Users open a vacuum oven's 427 mm square door by a pull near its lock edge, with bare or gloved fingers coming from the window side, and may tug at it with some 100 N. From the door's centre on its face (x toward the lock edge, y up), M4 screws come through from inside at x = 199.5, y = ±60 and ±180, and stand 6.5 mm out; the door ends at x = 213.5, a 4 mm thick lock plate reaches x = 193, and the lock's 20 mm hub stands out at x = 174. Its surface has to stay under 70 °C in a laboratory, and 300 a year are wanted.

A pull that can be gripped at any height is one section over the door's length, so it is sawn from an extrusion in 6063-T6. It is 421 mm long and stops 3 mm short of the door at each end.

The section has a foot, a web and a finger lip. The foot is 15 mm wide and ends 1 mm from the lock plate. The lip stands 33 mm off the door, reaches 18 mm in from the web, and passes the lock's hub with 3 mm to spare. Over the foot it leaves 25 mm, about what a gloved finger needs. That is why the section stands 37 mm off the door: at 27 mm it would leave only 15 mm, which takes a bare fingertip but is 10 mm short for a gloved one.

Web and lip are 4 mm thick. A 100 N tug at the lip's edge, 20 mm from the web's middle and spread over 80 mm of hand, gives 2,000 / (80 x 4² / 6) = 9 MPa.

The foot is 8 mm thick and tapped through, so the screws end 1.5 mm below the surface that fingers touch. The section's edges are rounded, the lip's with 1.8 mm. The saw would leave those of the two ends sharp where hands reach them, so they are chamfered by 0.4 mm before polishing, a little less than the foot's 0.5 mm roundings. The piece is polished and anodised black, with the threads masked.

How warm it gets on the door's steel skin isn't worked out. Metal burns bare fingers that hold it for ten seconds from about 55 °C, so 70 °C is too hot for this pull: on the first oven it has to be measured after hours at 280 °C, and stay under 55 °C.

CAD program (build123d, mm):

```python
"""Door handle. An extruded pull: foot, web and finger lip. Origin: the foot's outer edge, at half length, 209 mm from the door's centre; x points to the lock edge, y out of the door and z up."""

from build123d import *

DOOR = 427
HANDLE_L = DOOR - 6
HANDLE_OUT = 37  # leaves 25 between foot and lip, for a gloved finger
HANDLE_FOOT = 8
HANDLE_SECTION = (15, 4, 22)  # widths of foot, web and finger lip
HANDLE_SCREW_IN, HANDLE_SCREWS = 9.5, (-180, -60, 60, 180)
HANDLE_BREAK = 0.4  # chamfer on the sawn ends; it has to stay under the foot's roundings of 0.5


def outline(*corners):
    """A face through corners (u, v) or (u, v, radius)."""
    points = [c[:2] for c in corners]
    if sum(a[0] * b[1] - b[0] * a[1] for a, b in zip(points, points[1:] + points[:1])) < 0:
        points.reverse()
    with BuildSketch() as face:
        Polygon(*points, align=None)
        for u, v, radius in (c for c in corners if len(c) == 3):
            fillet(face.vertices().sort_by_distance((u, v, 0))[0], radius)
    return face.sketch


foot_w, web, lip = HANDLE_SECTION
with BuildPart() as handle:
    extrude(outline((0, 0, 0.5), (0, HANDLE_OUT, 8), (-lip, HANDLE_OUT, 1.8), (-lip, HANDLE_OUT - web, 1.8), (-web, HANDLE_OUT - web, 4),
                    (-web, HANDLE_FOOT, 2), (-foot_w, HANDLE_FOOT, 2), (-foot_w, 0, 0.5)), HANDLE_L / 2, both=True)
    chamfer(handle.edges().group_by(Axis.Z)[0] + handle.edges().group_by(Axis.Z)[-1], HANDLE_BREAK)
    with BuildSketch(Plane.XZ):
        with Locations(*[(-HANDLE_SCREW_IN, z) for z in HANDLE_SCREWS]):
            Circle(2)  # M4
    extrude(amount=-HANDLE_FOOT, mode=Mode.SUBTRACT)

result = handle.part
```
